A plastic shell covers each side of the chair's seat, and its lower edge needs something to be screwed to. The shell stands against a flat, upright 6 mm steel plate. Take the line where the inside of the shell's lower wall meets that plate as zero. From there the wall runs outwards for 48 mm and rises at 3°. Two 4.2 mm self-tapping screws come up through it, 10 mm out from the plate and 80 mm to either side of the middle. The plate carries on for about 4 mm below zero. The shell is light, but knees knock it and people pull at it, so allow 100 N. There are two shells to a chair, so we need 600 a year.

A short length of 20 x 20 x 2 mm S355 tube, welded along the plate, is enough. The screws are 10 mm out, so they meet the tube in the middle of its underside. That underside stands 1.1 mm above zero, because the shell's wall has risen 1.05 mm by the tube's outer face, 20 mm out. The weld runs along the tube's top edge, as a bead underneath would foul the shell. The 2 mm wall gives a 4.2 mm screw about 1.4 turns of thread, which will do for 100 N shared by two screws.

The tube is 200 mm long: 160 mm between the screws and 20 mm beyond each. It is sawn square and has two 3.4 mm pilot holes, drilled through the lower wall only. Everything is symmetrical about the middle, so one part serves both sides of the chair. It is powder-coated with the frame.

CAD program (CadQuery, mm):

```python
"""Shell rail. The origin is the middle of the tube, 10 mm out from the plate and 11.1 mm above the brief's zero; x runs along the plate and z up."""

import cadquery as cq

LIGHT = (20, 20, 2, 3)
PILOT = 3.4
SIDE_SCREWS = (-80, 80)
SIDE_RAIL_L = 200

wide, high, wall, r = LIGHT

blank = cq.Workplane("XY").box(SIDE_RAIL_L, wide, high).edges("|X").fillet(r)
bore = (
    cq.Workplane("XY")
    .box(SIDE_RAIL_L, wide - 2 * wall, high - 2 * wall)
    .edges("|X")
    .fillet(r - wall)
)
holes = (
    cq.Workplane("XY", origin=(0, 0, -high / 2))
    .pushPoints([(x, 0) for x in SIDE_SCREWS])
    .circle(PILOT / 2)
    .extrude(4, both=True)
)

result = blank.cut(bore).cut(holes)
```
